Laboratory staff should be able to take a gripper off its force sensor from the side, without touching the sensor's own screws. Design the piece that stays on the sensor.

The sensor's end face is the datum. It is 66 mm across and has four M4 threads, 9 deep, on a 55 circle at 0, 90, 180 and 270 degrees. The gripper brings a socket of 66 H8, 8.5 deep, whose rim ends level with this face. Its wall is 4 thick, with four radial holes for countersunk M3 screws, 5 from the face and at 45 degrees to the M4 threads. A cable plug sits 15 mm off the axis and must be reachable through the middle.

Gripper and payload weigh about 4 kg and put 4 N m on the joint. We build 200 a year, for indoor use.

A ring does this, and it is turned from aluminium 6061-T6 in two holdings, then drilled. The outside is 65.95, which slides into the 66 H8 socket and centres the gripper. The height is the socket's 8.5. All edges have a 0.4 lead-in, so it enters without jamming.

The bore is 42. That leaves 21 mm of radius for a plug at 15, and 12 mm of ring for the threads.

Four M4 x 12 hold the ring to the sensor. They clamp 4.3 mm, and their heads lie in counterbores 4.2 deep, so nothing stands out against the socket's floor. The radial M3 threads are blind and 7 deep, between the M4 holes. An M3 x 10 through the 4 mm wall engages 6 mm of them. Undoing those four frees the gripper, and the sensor's screws stay tight.

CAD program (CadQuery, mm):

```python
"""Gripper hub. The sensor's end face lies at z = -146, and the hub reaches down from it to z = -154.5."""

import math
import cadquery as cq

PITCH = {2: 0.4, 2.5: 0.45, 3: 0.5, 4: 0.7, 5: 0.8, 6: 1.0, 8: 1.25}
TAP_DRILL = {2: 1.6, 2.5: 2.05, 3: 2.5, 4: 3.3, 5: 4.2, 6: 5.0, 8: 6.8}
CLEARANCE = {2: 2.4, 2.5: 2.9, 2.9: 3.4, 3: 3.4, 4: 4.5, 5: 5.5, 6: 6.6, 8: 9}
COUNTERBORE = {2: 4.4, 2.5: 5.2, 2.9: 7, 3: 6.2, 4: 7.8, 5: 9.5, 6: 11, 8: 14.5}
LEAD_IN = 0.4
SLIP = 0.05

SENSOR_END = -146
PALM_D = 74
PALM_HUB, PALM_BORE = (66, 8.5), 42  # across and high. The hub stays on the sensor; four radial screws free the whole gripper
PALM_SCREW_M, PALM_SCREW_GRIP, PALM_SCREW_PCD = 4, 4.3, 55
GRIPPER_SCREW_M, GRIPPER_SCREW_LENGTH = 3, 10
GRIPPER_SCREW_GRIP = (PALM_D - PALM_HUB[0]) / 2


def thread_depth(m, length, grip):
    return math.ceil(length - grip + 1.5 * PITCH[m])


def tapped(m, depth):
    """A blind thread at its major diameter, with the core drilled on. It runs inward along x from the hub's rim."""
    bottom = PALM_HUB[0] / 2 - depth
    z = SENSOR_END - 5
    core = 2 * PITCH[m]
    thread = cq.Workplane("YZ", origin=(bottom, 0, z)).circle(m / 2).extrude(depth + 0.1)
    drill = cq.Workplane("YZ", origin=(bottom - core, 0, z)).circle(TAP_DRILL[m] / 2).extrude(core + depth)
    return thread.union(drill)


across, end = PALM_HUB[0] - SLIP, SENSOR_END - PALM_HUB[1]
hub = (
    cq.Workplane("XY", origin=(0, 0, end))
    .circle(across / 2)
    .circle(PALM_BORE / 2)
    .extrude(PALM_HUB[1])
    .edges("%CIRCLE")
    .chamfer(LEAD_IN)
    .faces("<Z")
    .workplane(origin=(0, 0, end))
    .polarArray(PALM_SCREW_PCD / 2, 0, 360, 4)
    .cboreHole(CLEARANCE[PALM_SCREW_M], COUNTERBORE[PALM_SCREW_M], PALM_HUB[1] - PALM_SCREW_GRIP)
)

gripper_thread = tapped(
    GRIPPER_SCREW_M, thread_depth(GRIPPER_SCREW_M, GRIPPER_SCREW_LENGTH, GRIPPER_SCREW_GRIP)
)
for k in range(4):
    hub = hub.cut(gripper_thread.rotate((0, 0, 0), (0, 0, 1), 45 + 360 * k / 4))

result = hub
```
